- End ring of a vertical process vessel. A flat-faced head closes on it, up to once a batch. Sizes in mm from the axis and the sealing face.
- Two FKM cords of 8 at radii 798 and 828 seal the joint; one of the two joints faces down. The plant pumps the room between the cords through a G1/8 hose port.
- Behind: wall, radius 780 to 792, and water jacket, 815 to 821, both joined for good; in one ring, also a ledge in the bore.
- Eight claws pull on the back, 55 behind the face, and reach in to radius 850.
- The locking ring's rollers run at radius 885, 1 to 14 behind the face. Its shoes, 24 wide, reach in to 874; their rear edges ride 40.6 behind the face.
- Thrust: 294 kN at 1.47 bar. Also vacuum, hydrogen, chlorosilane and HCl.
- 12 a year.

The ring has to seal, carry the claws and guide the lock. It is turned from a rolled ring of 316L, which welds to the wall and stands the gas. Face and grooves are finished after welding, which would distort them.

The grooves are dovetails, 6.2 deep, so cords of 8 are squeezed by 22% with the faces touching. Their narrow mouths hold the cords in where the joint faces down. Sharp lips, of about 67°, would cut the cords as they are pushed in and squeezed, so both lips of each groove are rounded to 0.3. This opens the mouths from 7.2 to 7.5, and they still hold a cord of 8.

Between them a 5 mm way starts at radius 809 and slants outward by 35°. It ends in the G1/8 port at radius 837, in the narrow strip between jacket and claws.

The section is 105 x 55. Claws and wall pull about 81 apart, which rolls the ring with 294 kN x 81 / 2π = 3.8 kN m, or about 80 MPa at the grooves.

A track 26.2 wide and 13 deep in the rim takes the shoes. The lip in front of it, 14.4 thick, carries the rollers. Two shallow centre lines mark the face.

The model, in CadQuery:

```python
"""Main flange."""

import math

import cadquery as cq

BORE_R = 780
FLANGE_R, FLANGE_T = 885, 55
SEAL_RADII = (798, 828)
GROOVE_MOUTH = 7.2
GROOVE_FLOOR = 12.5
GROOVE_DEEP = 6.2
GROOVE_LIP = 0.3  # radius, as sharp lips would cut the cords; it opens the mouths to 7.5
SNIFF_ANGLE, SNIFF_R, SNIFF_D, SNIFF_L, SNIFF_SLANT = 15, 809, 5, 49, 35  # by this way the plant pumps and watches the room between the rings
SNIFF_SPOT_D, SNIFF_SPOT_DEEP = 7, 3  # a spot face starts the slanted drill
TRACK_W, TRACK_R = 26.2, 872  # groove in the flange's rim, in which the locking ring rides
SCRIBE_R, SCRIBE_W, SCRIBE_DEEP = 838, 2, 0.5  # centre lines, front and rear; they stop short of the seals
G18 = 9.73
PORT_DEEP = 16

flange = cq.Workplane("XY").circle(FLANGE_R).circle(BORE_R).extrude(-FLANGE_T)

for r in SEAL_RADII:
    groove = (
        cq.Workplane("XZ")
        .polyline([
            (r + GROOVE_MOUTH / 2, 0),
            (r - GROOVE_MOUTH / 2, 0),
            (r - GROOVE_FLOOR / 2, -GROOVE_DEEP),
            (r + GROOVE_FLOOR / 2, -GROOVE_DEEP),
        ])
        .close()
        .revolve(360, (0, 0, 0), (0, 1, 0))
    )
    flange = flange.cut(groove)
flange = flange.faces("%CONE").edges(">Z").fillet(GROOVE_LIP)  # the grooves' walls are the only cones

track = (
    cq.Workplane("XZ")
    .moveTo(FLANGE_R, -FLANGE_T / 2)
    .rect(2 * (FLANGE_R - TRACK_R), TRACK_W)
    .revolve(360, (-FLANGE_R, FLANGE_T / 2, 0), (-FLANGE_R, FLANGE_T / 2 + 1, 0))
) if False else (
    cq.Workplane("XY", origin=(0, 0, -FLANGE_T / 2))
    .circle(2 * FLANGE_R - TRACK_R)
    .circle(TRACK_R)
    .extrude(TRACK_W / 2, both=True)
)
flange = flange.cut(track)

slant = math.radians(SNIFF_SLANT)
SNIFF = cq.Plane(
    origin=(SNIFF_R, 0, 0),
    xDir=(0, 1, 0),
    normal=(math.sin(slant), 0, -math.cos(slant)),
)
sniff_start = cq.Workplane(SNIFF).workplane(offset=-SNIFF_SPOT_DEEP)
sniff_way = sniff_start.circle(SNIFF_D / 2).extrude(SNIFF_SPOT_DEEP + SNIFF_L)
sniff_spot = (
    cq.Workplane(SNIFF)
    .workplane(offset=-SNIFF_SPOT_DEEP)
    .circle(SNIFF_SPOT_D / 2)
    .extrude(2 * SNIFF_SPOT_DEEP)
)
sniff_port = (
    cq.Workplane("XY", origin=(SNIFF_R + SNIFF_L * math.sin(slant), 0, -FLANGE_T))
    .circle(G18 / 2)
    .extrude(PORT_DEEP)
)
for tool in (sniff_spot, sniff_way, sniff_port):
    flange = flange.cut(tool.rotate((0, 0, 0), (0, 0, 1), SNIFF_ANGLE))

scribes = (
    cq.Workplane("XY")
    .pushPoints([(0, FLANGE_R), (0, -FLANGE_R)])
    .slot2D(2 * (FLANGE_R - SCRIBE_R), SCRIBE_W, 90)
    .extrude(-SCRIBE_DEEP)
)

result = flange.cut(scribes)
```
